One side of a robot's wrist turns in a fork bearing, and a drive shaft passes through the middle of the same joint; this part joins the three. Distances are along the bend axis from the wrist's centre. The wrist body has a 30 mm H7 bore and a face at 27 mm, with four M3 threads on a 37 mm circle. The fork holds a 45 x 58 x 7 bearing, within a seat from 33 to 43 mm. The 12 mm shaft has two 12 x 24 x 6 bearings, at 22 to 28 and 35 to 41 mm, and a pulley turns beyond 45 mm. The load tilts the joint with up to 11 N m at rest, and the fork's other bearing is 67 mm away; the shaft reaches 8,500 rpm. Everything is fitted from the outside. 3,000 a year.

Three fits must run true to each other, which makes this a turned part in 6061-T6. It is 22.5 mm long and ends at 43 mm, short of the pulley.

A 30 mm spigot centres it in the wrist body. Next to it, a 45.01 mm journal takes the fork bearing with a light press. A 2 mm lip, 48 mm across, stops the bearing on the outside.

The bore is 24 mm for the two shaft bearings. Between them a 7 mm land, 21.6 mm across, keeps the outer rings apart, so no loose spacer is needed.

Four M3 screws go in from outside. Their heads are sunk 5 mm, so they stay below the end face and clear the pulley. The sinks leave only 1 mm of metal under the journal at four places. I accept that because the bearing carries little: the tilting load gives 11 / 0.067 = 164 N at rest.

CAD program (CadQuery, mm):

```python
"""Bearing carrier."""

import cadquery as cq

LEAD = 0.5  # lead-in chamfer of seats and shafts
CLEAR = {2.5: 2.9, 3: 3.4, 4: 4.5, 5: 5.5, 6: 6.6, 8: 9, 10: 11}

FORE_SIDE = 43
WRIST_BEARING = (45, 58, 7)  # 6809
CARRIER_SEAT = 27
CARRIER_SPIGOT = 30
CARRIER_CIRCLE = 37
SHAFT_BEARING, SHAFT_SHOULDER, BEARING_GAP = (12, 24, 6), 22, 7  # 6901; the first of the two begins this far from the wrist centre, and the gap between them is this wide

CLIP_AT = SHAFT_SHOULDER + 2 * SHAFT_BEARING[2] + BEARING_GAP
CARRIER_END, CARRIER_LIP = FORE_SIDE, 2


def carrier_profile():
    spigot, journal, bore, start = CARRIER_SPIGOT / 2 - 0.01, WRIST_BEARING[0] / 2 + 0.005, SHAFT_BEARING[1] / 2, SHAFT_SHOULDER - 1.5
    outside = [(spigot - LEAD, start), (spigot, start + LEAD), (spigot, CARRIER_SEAT), (journal - LEAD, CARRIER_SEAT), (journal, CARRIER_SEAT + LEAD)]
    outside += [(journal, CARRIER_END - CARRIER_LIP), (journal + 1.5, CARRIER_END - CARRIER_LIP), (journal + 1.5, CARRIER_END)]
    near, far = SHAFT_SHOULDER + SHAFT_BEARING[2], CLIP_AT - SHAFT_BEARING[2]  # the land between the two bearings
    return outside + [(bore + LEAD, CARRIER_END), (bore, CARRIER_END - LEAD), (bore, far), (bore - 1.2, far), (bore - 1.2, near), (bore, near), (bore, start + LEAD), (bore + LEAD, start)]


carrier = cq.Workplane("XZ").polyline(carrier_profile()).close().revolve(360, (0, 0, 0), (0, 1, 0))
carrier = (
    carrier.copyWorkplane(cq.Workplane("XY", origin=(0, 0, CARRIER_END)))
    .polarArray(CARRIER_CIRCLE / 2, 45, 360, 4)
    .cboreHole(CLEAR[3], 6, 5)
)

result = carrier
```
